Two friction joints in each desk lamp turn on the same bolt, so 8,000 are needed a year. Measured from the plane where a joint's halves meet, the moving half has a 15 mm wide seat for the head at 6.5 mm and a 6.7 mm square hole that must drive the bolt; on the other side the fixed half has a 6.1 mm hole and a seat at 5 mm. On that seat come a washer 1.21 mm thick, which must turn with the bolt by a flat 2.1 mm from the centre of its 6.2 mm hole and must not rub on thread, then disc springs 4.2 mm high in one joint and 3.6 mm in the other, and an M6 nut 5.2 mm high or a cap nut 7.2 mm deep inside. The pull is up to 500 N.

Up to the nut, the taller stack is 6.5 + 5 + 1.2 + 4.2 = 16.9 mm and the other 16.3 mm. One 22 mm length therefore puts at least 5.1 mm into the nut in both joints, and does not reach the bottom of the cap nut.

Under the head, a 6.4 mm square, 3 mm long, keys the bolt to the moving half. The head is 12 mm across and 3 mm high with a rounded edge, and fits inside the 15 mm seat.

A flat 2 mm from the axis runs 11 mm up from the end. It starts 0.5 mm before the keyed washer's seat, so the washer engages over its full thickness. The M6 thread is only 7.5 mm long and starts 1.8 mm beyond the washer, which therefore bears on plain shank. The flat costs part of the thread, but 500 N on the remaining 17 mm² is only about 30 MPa.

At this number the bolt is cold headed from 23MnB4 steel. The flat is milled, and the bolt is then hardened and blackened.

The model, in CadQuery:

```python
"""Pivot bolt: z = 0 is the underside of the head, 6.5 mm from the plane where the halves meet; the shank points to -z."""

import cadquery as cq

BOLT_D = 6
BOLT_L = 22
BOLT_FLAT = 2
BOLT_FLAT_L = 11
BOLT_HEAD_D, BOLT_HEAD_H, BOLT_HEAD_ROUND, BOLT_SQUARE, BOLT_SQUARE_L = 12, 3, 2, 6.4, 3

r = BOLT_D / 2
head = (
    cq.Workplane("XY")
    .circle(BOLT_HEAD_D / 2)
    .extrude(BOLT_HEAD_H)
    .edges(">Z")
    .fillet(BOLT_HEAD_ROUND)
)
square = cq.Workplane("XY").rect(BOLT_SQUARE, BOLT_SQUARE).extrude(-BOLT_SQUARE_L)
shank = cq.Workplane("XY").circle(r).extrude(-BOLT_L)
flat = (
    cq.Workplane("XY", origin=(BOLT_FLAT + r, 0, -BOLT_L))
    .rect(BOLT_D, BOLT_D)
    .extrude(BOLT_FLAT_L)
)

result = head.union(square).union(shank).cut(flat)
```
